When a robot's column overruns its range, a sliding block drives against this part, which must absorb the blow once and is then replaced.

- It sits round a fixed Ø30 rod, between the block and the end of the stop's housing.
- The housing's back plate runs alongside, its face 25 mm from the rod's axis.
- Length available there: 108 mm, including a 4 mm polyurethane ring at each end that centres it on the rod.
- Energy: 3.8 kJ.
- The force should stay as even as possible, since the housing's screws carry it, and the part must not throw the column back.
- Indoors, 10 to 45 °C.
- Two in each robot, 800 a year, plus spares.

A thin tube that folds up in rings gives a long, fairly even force and hardly any rebound. A spring or rubber block would return the energy. Aluminium 6063-T6 folds without splitting easily and is a stock extrusion, so the part is just a square-sawn length.

Two rings of 4 mm leave 100 mm, and I use 98. The tube is Ø40 with a 2.5 mm wall, which leaves 2.5 mm round the rod, so the rod keeps the folds in line. Each leg of a fold is about 0.95 × √(37.5 × 2.5) = 9 mm long. With two thirds of that outward, the folds reach about 26 mm from the rod's axis. The back plate stands at 25 mm, so they will probably rub on it.

The wall's section is 295 mm². At about 230 MPa it starts to fold at 68 kN. I estimate 54 kN after that, so 3.8 kJ takes 70 mm of the 98. That leaves 28 mm for the folded metal, which is tight. Samples must be crushed on a press, round a rod and beside a plate at 25 mm, before the wall is settled.

CAD program (CadQuery, mm):

```python
"""Crush tube."""

import cadquery as cq

CRUSH_TUBE = 40
CRUSH_WALL = 2.5
CRUSH_LENGTH = 98

result = (
    cq.Workplane("XY")
    .circle(CRUSH_TUBE / 2)
    .circle(CRUSH_TUBE / 2 - CRUSH_WALL)
    .extrude(CRUSH_LENGTH)
)
```
